- Yearly need: 100,000. This is the still blade of hand grass shears; a second blade shears across its face.
- Datum: the blade pivot, a 5 mm bolt. x is ahead toward the tip, y toward this blade's cutting side.
- The moving blade's edge also runs 10 mm from the pivot. It opens 32° and reaches 135 mm ahead.
- At least 90 mm of edge must be swept, and the shut blades must cover each other's edges.
- A stop pin with a 3.5 mm tail stands at x 18, y −12.5 and takes 720 N sideways.
- Behind the pivot the blade fastens on a flat seat 22 mm wide, centred on y −3.5. The seat starts 17.5 mm behind the pivot, with two 4 mm rivets 24 mm behind the pivot, at y −8.5 and 1.5.
- The edges must touch wherever they cross, out to the tips.
- Wet grass, grit; sharpened by the owner with a stone.

The edge must last in grit yet take a stone, so I use 2 mm C45 strip, pierced, blanked, hardened to about 52 HRC, ground and lacquered.

With both edges 10 mm from the pivot and 32° open, they first cross 10/tan 16° = 35 mm ahead. The 23° bevel therefore starts at 29 mm and runs out behind that in a curve. From 35 mm to the rounded tip, about 100 mm of edge works.

The back lies 17.5 mm from the pivot. That covers the other blade's edge and leaves 3.2 mm of steel outside the stop pin's 3.6 mm hole. Ahead, edge and back curve in to a tip of 1 mm radius.

The root steps down to a 22 mm tang with two 4.3 mm rivet holes. Its corners are rounded 2 mm, for the die and for hardening.

After blanking, the blade is bowed 1.3 mm toward its partner in an even 6 m arc, so the tips press together. It is drawn flat, as it lies when shut.

CAD program (FreeCAD, mm):

```python
"""Fixed blade, about its pivot. X runs back toward the tang, so the brief's x ahead is -X here; the moving blade lies against z = 0."""

import FreeCAD as App
import Part
from FreeCAD import Vector
from math import atan, cos, radians, sin, tan

NOSE_X = 17.5
BLADE_T = 2
PIVOT_Y = 3.5
TIP, TIP_R = Vector(-137.5, 0, 0), 1
EDGE_Y, EDGE_CURVE_X = 10, -75
FIXED_BACK = 17.5
FIXED_CURVE_X = -25
BEVEL, BEVEL_END_X, RUN_OUT_R = 23, -29, 12
TANG_WIDTH = 22
TANG_END = 30
TANG_HOLE = 4.3
TANG_RIVETS = [(24, -5), (24, 5)]
PIN_D = 5
PIN_HOLE = 3.6
PIN_AT = (-18, -EDGE_Y - PIN_D / 2)  # the shut blade's root rests on it
PIVOT_HOLE = 5.15
FIXED_HOLES = [((0, 0), PIVOT_HOLE), (PIN_AT, PIN_HOLE), *[((x, y - PIVOT_Y), TANG_HOLE) for x, y in TANG_RIVETS]]


def arc_middle(level, end):
    """The middle of the arc that runs along X at level and passes through end."""
    d = end - level
    r = (d.x ** 2 + d.y ** 2) / (2 * d.y)
    turn = atan(d.y / d.x)
    return level + Vector(r * sin(turn), r * (1 - cos(turn)), 0)


def edge_curve():
    """The curved part of the cutting edge, up to the tip."""
    start = Vector(EDGE_CURVE_X, EDGE_Y, 0)
    return Part.Arc(start, arc_middle(start, TIP), TIP).toShape()


def bevel_line():
    """The foot of the bevel, from where it runs out to the tip."""
    turn = radians(70)
    run_out = Vector(BEVEL_END_X + RUN_OUT_R * sin(turn), EDGE_Y + RUN_OUT_R * (1 - cos(turn)), 0)
    bevel_end = Vector(BEVEL_END_X, EDGE_Y, 0)
    return Part.Wire([
        Part.Arc(run_out, arc_middle(bevel_end, run_out), bevel_end).toShape(),
        Part.LineSegment(bevel_end, Vector(EDGE_CURVE_X, EDGE_Y, 0)).toShape(),
        edge_curve(),
    ])


def bevel():
    """The wedge that is ground off the cutting edge."""
    slope, width = tan(radians(BEVEL)), 3 * BLADE_T
    corners = [(EDGE_Y + 1, -slope), (EDGE_Y + 1, width * slope), (EDGE_Y - width, width * slope)]
    points = [Vector(BEVEL_END_X, y, z) for y, z in corners]
    profile = Part.makePolygon(points + points[:1])
    return bevel_line().makePipeShell([profile], True, False, 1)


def fixed_blade():
    """The blank: curved edge and back, a round tip, and a tang with rounded corners."""
    shoulder, tang = NOSE_X - 3.5, NOSE_X - 0.5
    near, far = -PIVOT_Y - TANG_WIDTH / 2, -PIVOT_Y + TANG_WIDTH / 2
    # the back's arc leaves the straight part of the back tangentially
    back = Vector(FIXED_CURVE_X, -FIXED_BACK, 0)
    back_curve = Part.Arc(TIP, arc_middle(back, TIP), back).toShape()
    straights = Part.makePolygon([
        back,
        Vector(shoulder, -FIXED_BACK, 0),
        Vector(tang, near, 0),
        Vector(TANG_END, near, 0),
        Vector(TANG_END, far, 0),
        Vector(tang, far, 0),
        Vector(shoulder, EDGE_Y, 0),
        Vector(EDGE_CURVE_X, EDGE_Y, 0),
    ])
    outline = Part.Wire([edge_curve(), back_curve] + straights.Edges)
    blank = Part.Face(outline).extrude(Vector(0, 0, BLADE_T))

    upright = [e for e in blank.Edges if abs(e.tangentAt(e.FirstParameter).z) > 0.9]
    blank = blank.makeFillet(BLADE_T, [e for e in upright if e.CenterOfMass.x > 0])
    tip = min(blank.Edges, key=lambda e: e.CenterOfMass.x)
    return blank.makeFillet(TIP_R, [tip])


blade = fixed_blade()
for at, d in FIXED_HOLES:
    blade = blade.cut(Part.makeCylinder(d / 2, BLADE_T, Vector(*at, 0)))

result = blade.cut(bevel())
Part.show(result)
```
